Top cover of a waterproof servo (IP67), 200,000 a year. Datum: centre of its joint face, 40.2 x 20 mm; z up.

- Chassis: mounting face z = 1, opening 41 x 20.5, 4.5 mm holes at 49.7 x 10.
- Output shaft, 5.98 mm, at x = -10; bearing 10 x 2.5 from z = 8; O-ring 5.8 x 1 above it. Horn load 39 N at z = 16.5, torque 0.39 N m.
- Stop the gear's tab at ±90 degrees from -x: 2 mm wide, radius 7, z 4.4 to 7.2.
- Gears (diameter, x, top z): 16.7, -10, 4.4; 14.6, 0.8, 7.7; 8.6, 9.8, 4.4; 5.4, 9.8, 7.9.
- Support two 1.2 mm gear pins (x, end z): 0.8, 10.4; 9.8, 10.2.
- Deck below: seal 0.8 mm wide, centred 0.925 inside the outline; lugs, 3.2 high, reach x ±15.29, y ±8.54.
- Four 2 mm thread-forming screws enter 5 mm at ±17.4, ±7.3.
- Flat area on top for graphics, on a glued label of 16.6 x 10.2 mm.

Bearing, pins, stops and mounting tabs all belong in this one piece, so the bearing's load runs straight into the chassis. Glass-filled nylon is stiff enough for that and moulds every feature in one shot.

The core forms the gear room, bearing seat and pin sockets together, which keeps the axes true to each other. The bearing seat is 0.1 mm too wide and has eight ribs that crush to grip the ring. Above it a 7.55 mm recess squeezes the O-ring by about 0.2 mm on the shaft.

Walls are 1.4 mm and the tabs 3.5 mm thick, with slots from the holes to the ends. Two stops meet the gear's tab at 90 degrees each way. The pin sockets have four small crush ribs each, and a rib ties their bosses to the bearing's boss. Screw pilots are 1.7 mm and 7.8 deep, so the tips never bottom. A raised platform, 18 x 11.2 mm on top, takes the graphics.

CAD program (CadQuery, mm):

```python
"""Top cover."""

import cadquery as cq

CASE_L = 40.2
CASE_W = 20
CASE_R = 1.2
WALL = 1.4  # middle case and top cover
DRAFT = 0.6
BASE_H = 4.5
MIDDLE_H = 16
DECK_H = 4
DECK_Z = BASE_H + MIDDLE_H
COVER_Z = DECK_Z + DECK_H
SCREW_INSET = 2.7
SCREW_X = CASE_L / 2 - SCREW_INSET
SCREW_Y = CASE_W / 2 - SCREW_INSET
SCREW_PILOT = 1.7
SCREW_PILOT_H = 7.8
CORNER_BOSS_R = 2.05
STAGE_1 = (0.3, 10, 50)  # module, pinion, wheel
STAGE_4 = (0.6, 10, 26)
OUTPUT_X = -10
CENTRE_X = OUTPUT_X + STAGE_4[0] * (STAGE_4[1] + STAGE_4[2]) / 2
MOTOR_X = CENTRE_X + STAGE_1[0] * (STAGE_1[1] + STAGE_1[2]) / 2
END_PLAY = 0.1  # at each thrust face
WHEEL_GAP = 0.5  # between wheels that overlap; their end play takes 0.3 of it at most
PIN_D = 1.2
SOCKET_D = 1.26
SOCKET_RIB_R = 0.2  # four narrow ribs in each socket crush and grip the pin
COVER_PIN_PRESS = 0.02  # lighter, so that the pins stay in the deck when the cover comes off
THRUST_H = 0.7
GEAR_1_FACE = 1.1
GEAR_2_FACE = 1.5
GEAR_2_H = 9.5
GEAR_3_FACE = 2.8
LAST_FACE = 4  # what gear 3 and the output gear share
GEAR_1_Z = DECK_Z + THRUST_H + END_PLAY
GEAR_2_Z = GEAR_1_Z + GEAR_1_FACE + WHEEL_GAP
GEAR_3_Z = GEAR_2_Z + GEAR_2_FACE + WHEEL_GAP
GEAR_3_H = LAST_FACE + WHEEL_GAP + GEAR_3_FACE
STOP_TAB_W = 2
TAB_Z = 1
TAB_T = 3.5
TAB_SPAN = 56
TAB_W = 18.4
TAB_R = 1
MOUNT_L = 49.7  # standard servo mounting, holes 49.7 x 10
MOUNT_W = 10
MOUNT_D = 4.5
MOUNT_SLOT = 2.4
TAB_RIB_SPAN = 50.4
TAB_RIB_W = 2
TAB_RIB_H = 0.9
SHOULDER_H = 9.1
STEP_H = 11
STEP_FOOT = (-19.5, 10.9, 18.5)  # from x, to x, width
STEP_TOP = (-18.7, 9.3, 17.9)
FLUTES = 5
FLUTE_X = -6  # the middle one
FLUTE_PITCH = 4
FLUTE_W = 2.1
FLUTE_DEPTH = 0.4
FLUTE_END_Y = 6
PLATFORM_H = 11.6
PLATFORM_FOOT = (-3.2, 17, 13.4)
PLATFORM_TOP = (-2.6, 15.4, 11.2)
BOSS_D = 13
BOSS_RIM_H = 11.5
BOSS_TOP_D = 10.4
BOSS_H = 12.5
BOSS_BLEND = 0.4
SHAFT_HOLE = 6.3
STEP_ROOM = (-17.8, 8.8, 15.2)
STEP_ROOM_H = 9.5
PLATFORM_ROOM_FOOT = (-2.4, 15.9, 11.4)
PLATFORM_ROOM_TOP = (-1.8, 14.4, 9.2)
PLATFORM_ROOM_H = 10.3
OUTPUT_ROOM_D = 17.4
BEARING_SEAT_H = 10.5
BEARING_PRESS = 0.1  # on crush ribs, in a seat that is as much too wide
CRUSH_RIBS = 8
CRUSH_RIB_R = 0.6
SHAFT_SEAL_D = 7.55  # squeezes the ring by a fifth
SHAFT_SEAL_H = 1.25
SOCKET_BOSS_D = 3.6
SOCKET_H = 10.6
STOP_T = 2
STOP_H = 5.2
STOP_R = 5.1  # the stops' inner ends
STOP_X = OUTPUT_X + (STOP_TAB_W + STOP_T) / 2 + 0.01
BEARING_BOSS_D = 12.2
RIB_T = 0.9
COVER_RIB_H = 2
BEARING_D = 10
BEARING_W = 2.5
CORNERS = [(sx, sy) for sx in (-1, 1) for sy in (-1, 1)]
SCREWS = [(sx * SCREW_X, sy * SCREW_Y) for sx, sy in CORNERS]


def level(z, x=0):
    return cq.Workplane("XY", origin=(x, 0, z))


def rounded_rect(length, width, radius):
    return cq.Sketch().rect(length, width).vertices().fillet(radius).reset()


def room_outline(inset, boss=CORNER_BOSS_R, corner=0.4):
    """The inside of a case layer: a rectangle less the four corner bosses."""
    reach = SCREW_INSET + boss
    x, y = CASE_L / 2 - inset - 0.01, CASE_W / 2 - inset - 0.01
    inner = cq.selectors.BoxSelector((-x, -y, -1), (x, y, 1))
    return (
        cq.Sketch()
        .rect(CASE_L - 2 * inset, CASE_W - 2 * inset)
        .rarray(CASE_L, CASE_W, 2, 2)
        .rect(2 * reach, 2 * reach, mode="s")
        .reset()
        .vertices(inner)
        .fillet(boss)
        .reset()
        .vertices(-inner)
        .fillet(corner)
        .reset()
    )


def sloped_block(foot, foot_z, top, top_z, radius):
    """A block with sloping sides between two rectangles (from x, to x, width)."""
    sections = [
        rounded_rect(x1 - x0, width, radius).moved(cq.Location(((x0 + x1) / 2, 0, z)))
        for (x0, x1, width), z in ((foot, foot_z), (top, top_z))
    ]
    return cq.Workplane("XY").placeSketch(*sections).loft(ruled=True)


def bore(diameter, z0, z1, lead_in):
    """A bore that has a lead-in at z0."""
    way = 1 if z1 > z0 else -1
    return (
        cq.Workplane("XZ")
        .polyline([(0, z0), (diameter / 2 + lead_in, z0), (diameter / 2, z0 + way * lead_in), (diameter / 2, z1), (0, z1)])
        .close()
        .revolve(360, (0, 0, 0), (0, 1, 0))
    )


def pin_socket(press, z0, z1, lead_in):
    """A gear pin's socket with four crush ribs and a lead-in at z0."""
    ribs = (
        level(z0)
        .polarArray((PIN_D - press) / 2 + SOCKET_RIB_R, 45, 360, 4)
        .circle(SOCKET_RIB_R)
        .extrude(z1 - z0)
    )
    mouth = cq.Solid.makeCone(SOCKET_D / 2 + lead_in, SOCKET_D / 2 - 0.2, lead_in + 0.2, cq.Vector(0, 0, z0))
    return level(z0).circle(SOCKET_D / 2).extrude(z1 - z0).cut(ribs).union(cq.Workplane(obj=mouth))


# gear room
roof = SHOULDER_H - WALL
step_room = (
    level(roof, (STEP_ROOM[0] + STEP_ROOM[1]) / 2)
    .placeSketch(rounded_rect(STEP_ROOM[1] - STEP_ROOM[0], STEP_ROOM[2], 0.6))
    .extrude(STEP_ROOM_H - roof)
    .intersect(level(roof).placeSketch(room_outline(WALL, CORNER_BOSS_R + 0.2)).extrude(STEP_ROOM_H - roof))
)
room = (
    level(0)
    .placeSketch(room_outline(WALL))
    .extrude(roof, taper=DRAFT)
    .union(level(0, OUTPUT_X).circle(OUTPUT_ROOM_D / 2).extrude(roof, taper=DRAFT))
    .union(step_room)
    .union(sloped_block(PLATFORM_ROOM_FOOT, roof, PLATFORM_ROOM_TOP, PLATFORM_ROOM_H, 0.6))
)

case_outline = rounded_rect(CASE_L, CASE_W, CASE_R)
cover = (
    level(0)
    .placeSketch(case_outline)
    .extrude(TAB_Z)
    .union(level(TAB_Z).placeSketch(case_outline).extrude(SHOULDER_H - TAB_Z, taper=DRAFT))
    .faces(">Z")
    .edges()
    .fillet(0.35)
)

slot_y = MOUNT_W / 2 + MOUNT_SLOT
slot_corners = cq.selectors.BoxSelector(
    (MOUNT_L / 2, -slot_y, -1), (TAB_SPAN, slot_y, 1)
) + cq.selectors.BoxSelector((-TAB_SPAN, -slot_y, -1), (-MOUNT_L / 2, slot_y, 1))
plan = (
    rounded_rect(TAB_SPAN, TAB_W, TAB_R)
    .rarray(MOUNT_L, MOUNT_W, 2, 2)
    .circle(MOUNT_D / 2, mode="s")
    .reset()
    .rarray(TAB_SPAN, MOUNT_W, 2, 2)
    .rect(TAB_SPAN - MOUNT_L, MOUNT_SLOT, mode="s")
    .reset()
    .clean()
    .vertices(slot_corners)
    .fillet(0.3)
    .reset()
)
tabs = level(TAB_Z).placeSketch(plan).extrude(TAB_T, taper=DRAFT).faces(">Z").edges().fillet(0.2)

rib = (
    level(TAB_Z + TAB_T)
    .slot2D(TAB_RIB_SPAN, TAB_RIB_W)
    .extrude(TAB_RIB_H, taper=5)
    .faces(">Z")
    .edges()
    .fillet(0.3)
)

step = sloped_block(STEP_FOOT, SHOULDER_H, STEP_TOP, STEP_H, 0.3).faces(">Z").edges().fillet(0.15)
flute = (
    cq.Workplane("YZ")
    .polyline([
        (STEP_FOOT[2] / 2 - FLUTE_DEPTH, SHOULDER_H),
        (CASE_W / 2, SHOULDER_H),
        (CASE_W / 2, STEP_H + 1),
        (FLUTE_END_Y, STEP_H + 1),
        (FLUTE_END_Y, STEP_H - FLUTE_DEPTH),
        (STEP_TOP[2] / 2 - FLUTE_DEPTH, STEP_H - FLUTE_DEPTH),
    ])
    .close()
    .extrude(FLUTE_W / 2, both=True)
    .mirror("XZ", union=True)
)
for k in range(FLUTES):
    step = step.cut(flute.translate((FLUTE_X + (k - FLUTES // 2) * FLUTE_PITCH, 0, 0)))

platform = sloped_block(PLATFORM_FOOT, SHOULDER_H, PLATFORM_TOP, PLATFORM_H, 0.4).faces(">Z").edges().fillet(0.2)

boss = (
    cq.Workplane("XZ", origin=(OUTPUT_X, 0, 0))
    .polyline([(0, SHOULDER_H), (BOSS_D / 2, SHOULDER_H), (BOSS_D / 2, BOSS_RIM_H), (BOSS_TOP_D / 2, BOSS_H), (0, BOSS_H)])
    .close()
    .revolve(360, (0, 0, 0), (0, 1, 0))
    .edges("%CIRCLE and (not <Z)")
    .fillet(BOSS_BLEND)
)

cover = cover.union(tabs).union(rib).union(step).union(platform).union(boss).cut(room)

# two stops for the output gear's tab
for reach, z0, z1 in ((CASE_W / 2 - WALL / 2, STOP_H, roof), (STEP_ROOM[2] / 2 + 0.3, roof, STEP_ROOM_H)):
    stop = cq.Workplane("XY", origin=(STOP_X, STOP_R, z0)).box(
        STOP_T, reach - STOP_R, z1 - z0 + 0.1, centered=(True, False, False)
    )
    cover = cover.union(stop).union(stop.mirror("XZ"))

# bearing seat, shaft seal's recess and shaft hole
seat_z = BEARING_SEAT_H - BEARING_W
crush_ribs = (
    level(seat_z, OUTPUT_X)
    .polarArray((BEARING_D - BEARING_PRESS) / 2 + CRUSH_RIB_R, 0, 360, CRUSH_RIBS)
    .circle(CRUSH_RIB_R)
    .extrude(BEARING_W)
)
seat = level(seat_z, OUTPUT_X).circle((BEARING_D + BEARING_PRESS) / 2).extrude(BEARING_W).cut(crush_ribs)
seat_lead_in = cq.Solid.makeCone(BEARING_D / 2 + 0.3, BEARING_D / 2 - 0.2, 0.5, cq.Vector(OUTPUT_X, 0, seat_z))
cover = (
    cover.union(level(seat_z, OUTPUT_X).circle(BEARING_BOSS_D / 2).extrude(BEARING_W - 0.5))
    .cut(seat)
    .cut(cq.Workplane(obj=seat_lead_in))
    .cut(bore(SHAFT_SEAL_D, BEARING_SEAT_H, BEARING_SEAT_H + SHAFT_SEAL_H, 0.1).translate((OUTPUT_X, 0, 0)))
    .cut(level(0, OUTPUT_X).circle(SHAFT_HOLE / 2).extrude(BOSS_H))
)

# sockets for the gear pins, tied to the bearing's boss by a rib
rib_x = OUTPUT_X + (BEARING_D + BEARING_BOSS_D) / 4
cover = cover.union(
    level(PLATFORM_ROOM_H + 0.1 - COVER_RIB_H, rib_x).box(
        MOTOR_X - rib_x, RIB_T, COVER_RIB_H, centered=(False, True, False)
    )
)
for x, gear_top in ((CENTRE_X, GEAR_3_Z + GEAR_3_H), (MOTOR_X, GEAR_2_Z + GEAR_2_H)):
    face = gear_top + END_PLAY - COVER_Z
    cover = cover.union(level(face, x).circle(SOCKET_BOSS_D / 2).extrude(PLATFORM_ROOM_H + 0.2 - face))
    cover = cover.cut(pin_socket(COVER_PIN_PRESS, face, SOCKET_H, 0.4).translate((x, 0, 0)))

pilot = bore(SCREW_PILOT, 0, SCREW_PILOT_H, 0.3)
for x, y in SCREWS:
    cover = cover.cut(pilot.translate((x, y, 0)))

result = cover
```
